- Carries a prosthetic knee's load from its joint shaft to a load cell: 1,130 N of weight, 85 N m at the joint.
- Datum: knee axis, mid-leg; x back, y up, z inward.
- Shaft bearing 17 × 30 × 7 at z 11 to 18. A 70 mm block turns between z −10 and 10.
- Drive housing, face z = −23: M4 at (−38.5, −25.5), (−39.5, −84), (−30, −175), (36, −174); 4 mm dowels, 5 proud, at (−21.5, −176.5), (−41.3, −77.5); 4 mm shear pin at (22, −177), 6 proud.
- Load cell under y = −181: M5 at x ±14.5, z ±13.5.
- Sensor boards, M2 14 apart, at z = 22 and y = −173, see magnets on the shaft and cell axes.
- Covers on x = −45: M3 at (y, z) (−62, −16), (−119, 16), (−164, 18), (−140, −6), (−163, −6). Ledge on z = 22: M3 at (±28, −177). Resistor on the floor: M3 at x −28.5, z 5.
- Electronics inside need air but no water: a porous membrane is stuck on the front wall's inner face. Their board's underside is at z = −12, and reaches over the front wall's foot at y = −84.
- 10 a year.

The bearing must line up with others in the drive housing, so cheek, front wall and floor are one piece. It is milled from a 7075 block. The bearing seat and the feet's faces open the same way, and one set-up cuts them with the dowel holes.

The cheek is 11 mm thick: 7 for the bearing, the rest a back with a 9 mm window for the sensor. The floor is 8 mm, since the load cell hangs from it. The front wall is 3 mm, with four slots of 20 × 3.2 for air. Three feet, 10 mm high, take three of the M4 threads; the fourth lies in the solid upper corner.

One dowel enters a round hole and the other a slot that points at it, so small errors in spacing don't jam them. The shear pin's slot also points at the first dowel. It lies almost level, so the pin carries vertical shear only.

The model, in build123d:

```python
"""Knee frame. Cheek, front wall and floor in one: it takes the wearer's weight from the knee shaft down to the load cell."""

import math
from build123d import *

PITCH = {2: 0.4, 2.5: 0.45, 3: 0.5, 4: 0.7, 5: 0.8, 6: 1.0, 8: 1.25}
CLEAR = {2: 2.4, 2.5: 2.9, 3: 3.4, 4: 4.5, 5: 5.5, 6: 6.6, 8: 9}
LEAD_IN = 0.4
KNEE_END_BEARING = (17, 30, 7)  # 6903
BASE_FACE = 10
KNEE_HEAD_R = 39.5
DOWEL_D, DOWEL_DEPTH, DOWEL_SLOT = 4, 5.5, 6
KNEE_DRIVE_Z = -33  # the drive lies on the outer side of the leg
KNEE_FRONT, KNEE_REAR, KNEE_BOTTOM, KNEE_CORNER = -45, 43, -181, 8
KNEE_SHOULDER = -25
FRAME_SCREWS = [(-38.5, -25.5), (-39.5, -84), (-30, -175), (36, -174)]
KNEE_DOWELS = [(-21.5, -176.5), (-41.3, -77.5)]
FRAME_PIN_AT = (22, -177)
FRAME_PIN_DEPTH = 6.5
BLOCK_R = 35
FRAME_Z, FRAME_WALL, FLOOR_TOP, SPINE_TOP, CHEEK_Z, FRAME_BOSS_TOP = (KNEE_DRIVE_Z + BASE_FACE, 22), 3, KNEE_BOTTOM + 8, -8, 11, -13
VENTS, VENT = [(-99, 0), (-110, -7), (-119, -8), (-128, -8)], (20, 3.2)  # y, z; length, width
BRAKE_RESISTOR_AT = (-28.5, 5)
COVER_FRONT_SCREWS = [(-62, -16), (-119, 16)]
BAY_FRONT_SCREW = (-164, 18)
LEDGE_SCREWS = [(-28, -177), (28, -177)]
GUARD_Z = -6
GUARD_SCREWS = [(-140, GUARD_Z), (-163, GUARD_Z)]
HALL_SCREWS = [(-7, 0), (7, 0)]
HALL_WINDOW = 9
CELL_SCREWS = [(x, z) for x in (-14.5, 14.5) for z in (-13.5, 13.5)]


def polar(radius, angle, centre=(0, 0)):
    return (centre[0] + radius * math.cos(math.radians(angle)), centre[1] + radius * math.sin(math.radians(angle)))


def bearing_of(start, end):
    return math.degrees(math.atan2(end[1] - start[1], end[0] - start[0]))


ALONG_X = Plane.YZ  # sketch in y, z
ALONG_Y = Plane.ZX  # sketch in z, x


def polygon(*corners):
    """Corners (x, y), or (x, y, radius) if rounded."""
    with BuildSketch() as sketch:
        Polygon(*[corner[:2] for corner in corners], align=None)
        for corner in corners:
            if len(corner) == 3:
                fillet(sketch.vertices().sort_by_distance((*corner[:2], 0))[0], corner[2])
    return sketch.sketch


def discs(diameter, *centres):
    with BuildSketch() as sketch:
        with Locations(*(centres or [(0, 0)])):
            Circle(diameter / 2)
    return sketch.sketch


def band(*circles):
    """Tangents and arcs anticlockwise round circles (x, y, radius); a negative radius is a hollow."""
    pairs = list(zip(circles, circles[1:] + circles[:1]))
    normals = [bearing_of(a, b) - math.degrees(math.acos((a[2] - b[2]) / math.dist(a[:2], b[:2]))) for a, b in pairs]
    with BuildSketch() as sketch:
        with BuildLine():
            for k, (a, b) in enumerate(pairs):
                sweep_angle = (normals[k] - normals[k - 1]) % math.copysign(360, a[2])
                ThreePointArc(*[polar(a[2], normals[k - 1] + sweep_angle * share, a) for share in (0, 0.5, 1)])
                Line(polar(a[2], normals[k], a), polar(b[2], normals[k], b))
        make_face()
    return sketch.sketch


def pad(sketch, start, end, plane=Plane.XY, mode=Mode.ADD):
    extrude(plane.offset(start) * sketch, amount=end - start, dir=plane.z_dir, mode=mode)


def pocket(sketch, start, end, plane=Plane.XY):
    pad(sketch, start, end, plane, Mode.SUBTRACT)


def turned(profile):
    """A solid of revolution about z from its half section, as (diameter, z)."""
    with BuildPart() as solid:
        with BuildSketch(Plane.XZ):
            Polygon(*[(d / 2, z) for d, z in profile], align=None)
        revolve(axis=Axis.Z)
    return solid.part


def bores(places, steps, plane=Plane.XY):
    """Stepped holes, given as (diameter, z) from the mouth inward."""
    tool = turned([(0, steps[0][1]), *steps, (0, steps[-1][1])])
    add([plane.location * Pos(*place) * tool for place in places], mode=Mode.SUBTRACT)


def plain(diameter, mouth, end):
    return [(diameter, mouth), (diameter, end)]


def seat(diameter, mouth, end):
    return [(diameter + 2 * LEAD_IN, mouth), (diameter, mouth + math.copysign(LEAD_IN, end - mouth)), (diameter, end)]


def blind_thread(size, mouth, end):
    return plain(size, mouth, end) + plain(size - PITCH[size], end, end + math.copysign(2 * PITCH[size], end - mouth))


def dowel_slot(dowels):
    with BuildSketch() as slot:
        with Locations(dowels[1]):
            SlotOverall(DOWEL_SLOT, DOWEL_D, rotation=bearing_of(*dowels))
    return slot.sketch


def dowel_seats(dowels, face, side):
    """Of the drive housing's two dowels, the first enters a reamed hole and the second a slot that points at it."""
    floor = face + side * DOWEL_DEPTH
    bores(dowels[:1], plain(DOWEL_D, face, floor) + plain(DOWEL_D - 0.2, floor, floor + side))
    pocket(dowel_slot(dowels), face, floor)


def knee_corners(y, grow=0):
    return [(x, y, KNEE_CORNER + grow) for x in (KNEE_FRONT + KNEE_CORNER, KNEE_REAR - KNEE_CORNER)]


def knee_outline(grow=0):
    """The frame's outline, which runs smoothly from the head into the front."""
    return band((0, 0, KNEE_HEAD_R + grow), (KNEE_FRONT + 25, KNEE_SHOULDER, 25 + grow), *knee_corners(KNEE_BOTTOM + KNEE_CORNER, grow), knee_corners(KNEE_SHOULDER, grow)[1])


def vent_slots():
    with BuildSketch() as slots:
        with Locations(*VENTS):
            SlotOverall(*VENT, rotation=90)
    return slots.sketch


def cheek_outline(grow=0):
    return band(*[(x, y, radius + grow) for x, y, radius in ((0, 0, 19), (-46, -14, 4), (-46, -35, 4), (-30, -35, 4))])


def frame_pin_slot():
    return dowel_slot([KNEE_DOWELS[0], FRAME_PIN_AT])


inside, bearing_floor = KNEE_FRONT + FRAME_WALL, CHEEK_Z + KNEE_END_BEARING[2]
with BuildPart() as frame:
    spine = polygon((-50, SPINE_TOP), (-50, -190), (50, -190), (50, FLOOR_TOP), (inside, FLOOR_TOP, 5.2), (inside, -39, 5.2), (-27, -39, 3), (-27, SPINE_TOP))
    pad((spine & knee_outline()) - discs(2 * BLOCK_R + 2), *FRAME_Z)
    pad(cheek_outline() & knee_outline(), CHEEK_Z, FRAME_Z[1])
    feet = [polygon((KNEE_FRONT, -104), (inside, -104), (inside, -95.5, 5.2), (-34.5, -87, 4), (-34.5, -74, 4), (inside, -65.5, 5.2), (inside, -57), (KNEE_FRONT, -57)),
            polygon((-43, -176), (-18, -176), (-18, FLOOR_TOP), (-25.5, FLOOR_TOP, 5.2), (inside, -161, 5.2), (inside, -152), (-43, -152)),
            polygon((20, -176), (40, -176), (KNEE_REAR, FLOOR_TOP), (KNEE_REAR, -169, 3), (34, -169, 4), (29, FLOOR_TOP, 5.2), (20, FLOOR_TOP))]
    for foot in feet:
        pad(foot, FRAME_Z[0], FRAME_BOSS_TOP)
    bores([(0, 0)], seat(KNEE_END_BEARING[1], CHEEK_Z, bearing_floor) + plain(26, bearing_floor, bearing_floor + 0.5) + plain(HALL_WINDOW, bearing_floor + 0.5, FRAME_Z[1]))
    bores(HALL_SCREWS, plain(2, FRAME_Z[1], bearing_floor))
    bores(FRAME_SCREWS, blind_thread(4, FRAME_Z[0], FRAME_Z[0] + 9.2))
    dowel_seats(KNEE_DOWELS, FRAME_Z[0], 1)
    pocket(frame_pin_slot(), FRAME_Z[0], FRAME_Z[0] + FRAME_PIN_DEPTH)
    bores(LEDGE_SCREWS, blind_thread(3, FRAME_Z[1], FRAME_Z[1] - 7))
    # Front wall: cooling slots and threads for the covers
    pocket(vent_slots(), KNEE_FRONT, inside, ALONG_X)
    bores([*COVER_FRONT_SCREWS, BAY_FRONT_SCREW, *GUARD_SCREWS], plain(3, KNEE_FRONT, inside + 0.5), ALONG_X)
    # Floor: the load cell's screws, its Hall board and the brake resistor
    bores([BRAKE_RESISTOR_AT[::-1]], plain(3, KNEE_BOTTOM, FLOOR_TOP), ALONG_Y)
    bores([(z, x) for x, z in CELL_SCREWS], plain(CLEAR[5], KNEE_BOTTOM, FLOOR_TOP), ALONG_Y)
    bores([(0, 0)], plain(HALL_WINDOW, KNEE_BOTTOM, FLOOR_TOP), ALONG_Y)
    bores(HALL_SCREWS, plain(2, KNEE_BOTTOM, FLOOR_TOP), ALONG_Y)

result = frame.part
```
